On a tracked robot the drive sprocket overhangs the hull wall by 172 mm. This part ties the sprocket's housing to the track frame, 99 mm from the wall, and also carries the inner end of the first wheel's axle.

Positions from that axle's centre, rearward and up:
- Wheel axle: 20 mm round, held against turning elsewhere; 2.3 kN upward.
- Frame tube: 40 mm square, runs through the part at (97, 59).
- Drive housing: aluminium, 84 mm in diameter, at (−63, 126).
- Track: passes 62 mm from the axle and 96 from the housing's centre; stay inside.

The track's strands pull the sprocket with 7 kN, backward and about 28 degrees down; at this part that can reach 12 kN. The frame is raised from below onto the fixed housing, then slid forward before it is bolted.

100 a year; mud and water.

All three neighbours cross one plane, so a single laser-cut plate of 6 mm S355 holds them. It is welded round the tube and coated with the frame.

The housing comes down into the part as the frame is raised, so it can't sit in a closed hole. I give it a saddle of 84 mm diameter, open in front and above. Its seat runs from straight behind the housing to about 66 degrees below, which puts the 28 degree pull near its middle. The chord is 46 mm, so 12,000 / (46 × 6) = 43 MPa presses on the aluminium. Sliding the frame forward closes the gap before bolting; no fit has to be machined. Behind the housing the horn is 18 mm wide at the top and broadens downward.

The tube's window is 40.4 mm square, with 4 mm corners. The axle's hole is a plain 20.3 mm, since the axle is keyed elsewhere.

The model, in FreeCAD:

```python
"""Inner fork. Its saddle props the drive housing, so that the track's pull stays in the track frame. The frame is pushed against the housing before its screws are tightened."""

import FreeCAD as App
import Part
from FreeCAD import Vector
from math import sin, tan

Z = Vector(0, 0, 1)
BELT_T = 8
TREAD_H = 11
WHEEL_D = 124
WHEEL_Y = (-335, -45, 275)
WHEEL_Z = TREAD_H + BELT_T + WHEEL_D / 2
SPROCKET_Y = -398
SPROCKET_Z = 207
AXLE_D = 20
PLATE_T = 6
BEAM = 40
BEAM_Z = 140
OUTRIGGER_Y = (-238, 362)
FORK_NOSE, SADDLE_W = 46, 18  # the forks' end ahead of the axle; the inner one's width behind the drive housing
DRIVE_D = 84


def outline(corners):
    """A face through corners (x, y) or (x, y, radius)."""
    points, ends, edges = [Vector(c[0], c[1], 0) for c in corners], [], []
    for k, (corner, p) in enumerate(zip(corners, points)):
        if len(corner) > 2:
            r = corner[2]
            back = (points[k - 1] - p).normalize()
            on = (points[(k + 1) % len(points)] - p).normalize()
            half = back.getAngle(on) / 2
            reach = r / tan(half)
            middle = p + (back + on).normalize() * (r / sin(half) - r)
            ends.append((p + back * reach, middle, p + on * reach))
        else:
            ends.append((p, None, p))
    for k, (start, middle, end) in enumerate(ends):
        if (start - ends[k - 1][2]).Length > 1e-6:
            edges.append(Part.LineSegment(ends[k - 1][2], start).toShape())
        if middle is not None:
            edges.append(Part.Arc(start, middle, end).toShape())
    return Part.Face(Part.Wire(edges))


def prism(corners, height):
    return outline(corners).extrude(Z * height)


y, z = SPROCKET_Y - WHEEL_Y[0], SPROCKET_Z - WHEEL_Z
reach, up = OUTRIGGER_Y[0] - WHEEL_Y[0], BEAM_Z - WHEEL_Z

fork = prism([(-FORK_NOSE, -20, 20), (20, -20, 30), (reach + 30, 14, 4), (reach + 30, up + 28, 4), (62, up + 28, 10),
              (y + DRIVE_D / 2 + SADDLE_W, z, 10), (-FORK_NOSE, z)], PLATE_T)

axle_hole = Part.makeCylinder(AXLE_D / 2 + 0.15, PLATE_T)
drive_hole = Part.makeCylinder(DRIVE_D / 2, PLATE_T, Vector(y, z, 0))

side = (BEAM + 0.4) / 2
beam_hole = prism([(-side, -side, 4), (side, -side, 4), (side, side, 4), (-side, side, 4)], PLATE_T)
beam_hole.translate(Vector(reach, up + 0.2, 0))

result = fork.cut(axle_hole).cut(drive_hole).cut(beam_hole)
Part.show(result)
```
